The thin plastic front shell of a lobby robot needs a firm tie to the metal behind its face panel, along the edge on the robot's own right, a visitor's left. The tie is glued inside the shell and clamped between two metal parts.

Datum: the touch screen's centre, 7 mm above the panel's own middle; x to that side, y up the panel, depths back from the panel's front. The face plate's rear surface lies at 7.0 mm. From it, 4.2 mm round standoffs with M3 threads reach back to 14.0 mm, at x 197, y −160, 0 and 160. The display's carrier has its front surface at 16.0 mm and ends at x 206; its 3.4 mm holes face the standoffs.

The shell's inner wall is doubly curved, about 226 mm from the centre at mid-height and below, 223 mm at y 167. Take the surface from the shell.

A visitor's 100 N press may land on the rim beside one fixing. 300 a year.

One side must match a doubly curved wall and the other two flat metal faces. Printing PA12 from powder gives both without a tool, which suits 300 a year.

A strip 334 mm long, 14 mm deep and 3.5 mm thick follows the wall, leaving 0.15 mm for adhesive. It spreads the load over the thin shell. Three lugs, 14 mm wide, reach inward from it to x 191.

The lugs are 9 mm thick and exactly fill the space between face plate and carrier, so the screws clamp solid material. Pressed with 100 N, 20 mm past the carrier, a lug sees 2,000 / 189 = 11 MPa. Each has a stepped hole: 4.6 mm for the standoff, 14.2 mm deep from the panel's front so that it never bottoms, then 3.4 mm for the screw. The standoffs also place the rail while the glue sets. Past the carrier's edge the lugs slope back into the strip.

The model, in build123d:

```python
"""Right shell rail.

The origin is the touch screen's centre, at the panel's front. x runs to the robot's left, so this rail lies at negative x;
y runs up the panel, and z forward, so depths are negative.
"""

import functools
import math
from build123d import *

ALLOY = 3.04  # aluminium sheet of the face plate
WALL = 3  # formed shells
BOND = 0.15  # least glue line on a formed wall; the adhesive fills up to 2 where the wall is thinner
CLEAR = {3: 3.4, 4: 4.5, 5: 5.5, 6: 6.6}
CLINCH_STANDOFF = 10
BODY_Y, BODY_Z, BODY_LEAN = -40, 294, 11  # foot and lean of the body's axis; the seam lies in its plane
DRAFT = 2
BODY_ROWS = [
    (-70, 272, 220, 324, 2.21), (20, 273, 223, 308, 2.48), (110, 267, 245, 298, 2.69), (200, 257, 277, 291, 2.79),
    (290, 248, 311, 284, 2.82), (380, 241, 344, 275, 2.86), (470, 238, 372, 263, 2.88), (555, 235, 384, 248, 2.85),
    (630, 233, 378, 232, 2.79), (700, 229, 353, 212, 2.7), (760, 222, 312, 190, 2.58), (810, 213, 262, 168, 2.47),
    (850, 201, 210, 146, 2.35), (885, 182, 158, 123, 2.18), (912, 159, 115, 101, 2.03), (933, 132, 83, 81, 1.95),
    (948, 104, 59, 63, 1.9), (958, 79, 41, 47, 1.9), (964, 57, 28, 34, 1.9), (968, 36, 16, 20, 1.9), (970, 16, 6, 8, 1.9)]
BACK_FULLNESS = 2.3
RIM_R = 9
FACE_Y, FACE_Z, FACE_LEAN = -85, 804, 21
PANEL_HALF = 222
PANEL_T = 3
TAPE_T = 1
FACE_PLATE_FRONT = PANEL_T + TAPE_T
FACE_PLATE_BACK = FACE_PLATE_FRONT + ALLOY
RAIL_X, RAIL_T, RAIL_HALF, RAIL_TOP, RAIL_H, RAIL_WALL, LUG_W = 191, 9, 167, 10, 14, 3.5, 14
STANDOFF_SEAT = 4.6  # rails and lugs sit on the face plate's standoffs
CRADLE_EDGE = 206
FACE_SCREW_X, FACE_SCREW_V = 197, (-160, 0, 160)
BODY = Location((0, BODY_Y, BODY_Z), (-BODY_LEAN, 0, 0))
FACE = Location((0, FACE_Y, FACE_Z), (90 - FACE_LEAN, 0, 0))
FACE_IN_BODY = Plane(BODY.inverse() * FACE)
DOWN = (Align.CENTER, Align.CENTER, Align.MAX)


def oval_point(half, depth, fullness, angle, draft=0):
    c, s = math.cos(angle), math.sin(angle)
    r = (abs(c) ** fullness + abs(s) ** fullness) ** (-1 / fullness)
    return (half - abs(depth * r * s) * math.tan(math.radians(draft))) * r * c, depth * r * s


def inward(net, wall):
    """The net of points one wall inside the given one, whose rows rise and run anticlockwise."""
    def at(i, j):
        return net[min(max(i, 0), len(net) - 1)][min(max(j, 0), len(net[0]) - 1)]

    def along(a, b, c):
        p, q = b - a, c - b
        return p + q if min(p.length, q.length) < 1e-9 else p * (q.length / p.length) + q * (p.length / q.length)

    return [[p - along(at(i, j - 1), p, at(i, j + 1)).cross(along(at(i - 1, j), p, at(i + 1, j))).normalized() * wall
             for j, p in enumerate(row)] for i, row in enumerate(net)]


@functools.cache
def half_body(side, wall=0):
    """The capsule before (-1) or behind (+1) the seam, in the body's frame; with a wall, the room inside it."""
    net = []
    for w, half, front, back, fullness in BODY_ROWS:
        depth, n = (front, fullness) if side < 0 else (back, min(fullness, BACK_FULLNESS))
        net.append([Vector(side * x, side * y, w) for x, y in (oval_point(half, depth, n, math.pi * k / 24, DRAFT) for k in range(25))])
    if wall:
        net = inward(net, wall)
        for row in (net[0], net[-1]):
            level = sum(p.Z for p in row) / len(row)
            row[:] = [Vector(p.X, p.Y, level) for p in row]
    sections = []
    for row in net:
        row = [Vector(row[0].X, 0, row[0].Z), *row[1:-1], Vector(row[-1].X, 0, row[-1].Z)]
        sections.append(Wire([Edge.make_spline(row, parameters=list(range(len(row)))), Edge.make_line(row[-1], row[0])]))
    return Solid.make_loft(sections)


def standoff_seats(centres):
    """Stepped holes: the face plate's standoff enters from the front, its screw from behind."""
    with BuildPart() as seats:
        with Locations(*centres):
            Cylinder(STANDOFF_SEAT / 2, FACE_PLATE_FRONT + CLINCH_STANDOFF + 0.2, align=DOWN)
            Cylinder(CLEAR[3] / 2, 2 * RIM_R, align=DOWN)
    return seats.part


def make_left_shell_rail():  # the face plate places it while it is bonded into the front shell; its lugs are clamped between that plate and the display's carrier
    room, edge, back = FACE_IN_BODY.location.inverse() * half_body(-1, WALL + BOND), PANEL_HALF + 20, -FACE_PLATE_BACK - RAIL_T
    with BuildPart() as rail:
        with Locations((edge, 0, -RAIL_TOP)):
            Box(edge - RAIL_X, 2 * RAIL_HALF, RAIL_H, align=(Align.MAX, Align.CENTER, Align.MAX))
        add(Pos(-RAIL_WALL, 0, 0) * room, mode=Mode.SUBTRACT)
        with BuildSketch(*[Plane.XZ.offset(-v) for v in FACE_SCREW_V]):
            Polygon((RAIL_X, -FACE_PLATE_BACK), (RAIL_X, back), (CRADLE_EDGE + 2, back), (PANEL_HALF - 2, -RAIL_TOP - RAIL_H), (edge, -RAIL_TOP - RAIL_H),
                    (edge, -RAIL_TOP), (CRADLE_EDGE + 6, -RAIL_TOP), (CRADLE_EDGE + 3, -FACE_PLATE_BACK), align=None)
        extrude(amount=LUG_W / 2, both=True)
        add(room, mode=Mode.INTERSECT)
        add(standoff_seats([(FACE_SCREW_X, v) for v in FACE_SCREW_V]), mode=Mode.SUBTRACT)
    return rail.part


def at(points, z, frame=Location(), turn=Location()):
    return [frame * Pos(x, y, z) * turn for x, y in points]


with BuildPart() as rail:
    add(mirror(make_left_shell_rail(), Plane.YZ, mode=Mode.PRIVATE))

result = rail.part
```
